- Two level bars, one above the other, carry a truck's hitch between the legs of its handle. This is the bar, used in both places.
- Each end joins a steel side channel. The channels' faces are 470.1 mm apart.
- The hitch sits in the middle, 105 mm wide. Its two flat plates clamp both bars from front and rear, and then seat on spacer sleeves 24.8 mm long.
- Two 4 mm dowels in the rear plate, 36 mm left and right of the middle, centre the hitch on the upper bar.
- Bar centres are 84 mm apart. The deck lies 18.5 mm below the lower bar's centre.
- Loads at the middle: 415 N rearward on the lower bar in towing; 685 N rearward and 540 N down on the upper bar if someone steps on the hitch.
- 600 bars a year, for use indoors.

Flat plates clamp this bar, so it needs flat faces front and rear. A round tube would touch on a line and let the hitch rock. Square tube, 25 mm, is 0.2 mm deeper than the sleeves, so the plates grip the bar before they seat.

A foot on the hitch is the worst case. Taken as point loads in the middle, 685 N × 470 / 4 = 80 N m and 540 N × 470 / 4 = 63 N m. A wall of 1.6 mm gives a section of about 1,000 mm³ either way, hence at most some 145 MPa against a yield of 235. S235 is strong enough and welds easily.

The bar is sawn square to 470.1 mm. Two 4.5 mm holes in the rear wall, 36 mm each side of the middle, take the dowels with play. In the lower bar the same holes vent the tube, which both welded ends would otherwise close. One drilling therefore serves both places.

CAD program (build123d, mm):

```python
"""Tow bar."""

from build123d import *

T24 = 0.61
T11 = 3.04
SIDES = (1, -1)  # left, right
BAR_D = 25.4
POST_X = 252
INSIDE_X = POST_X - BAR_D / 2
TOW_BAR = 25
TOW_WALL = 1.6
TOW_R = 4
SHIMS = 2
TOW_X = INSIDE_X - SHIMS * T24 - T11
PLATE_DOWEL_X = 36
CLEAR = {3: 3.4, 4: 4.5, 5: 5.5, 6: 6.6, 8: 9, 10: 11}
CUT = Mode.SUBTRACT


def grid(dx, dy, x=0, y=0):
    """The corners of a hole pattern; a pitch of 0 gives one row."""
    return sorted({(x + i * dx / 2, y + j * dy / 2) for i in SIDES for j in SIDES})


def discs(plane, d, points):
    with BuildSketch(plane) as sketch:
        with Locations(*points):
            Circle(d / 2)
    return sketch.sketch


def tube_section(plane, w, h, wall, r):
    with BuildSketch(plane) as section:
        RectangleRounded(w, h, r)
        RectangleRounded(w - 2 * wall, h - 2 * wall, r - wall, mode=CUT)
    return section.sketch


with BuildPart() as bar:
    extrude(tube_section(Plane.YZ, TOW_BAR, TOW_BAR, TOW_WALL, TOW_R), TOW_X, both=True)
    extrude(discs(Plane.XZ, CLEAR[4], grid(2 * PLATE_DOWEL_X, 0)), -TOW_BAR, mode=CUT)  # vents; in the upper bar they take two dowels, which centre the hitch

result = bar.part
```
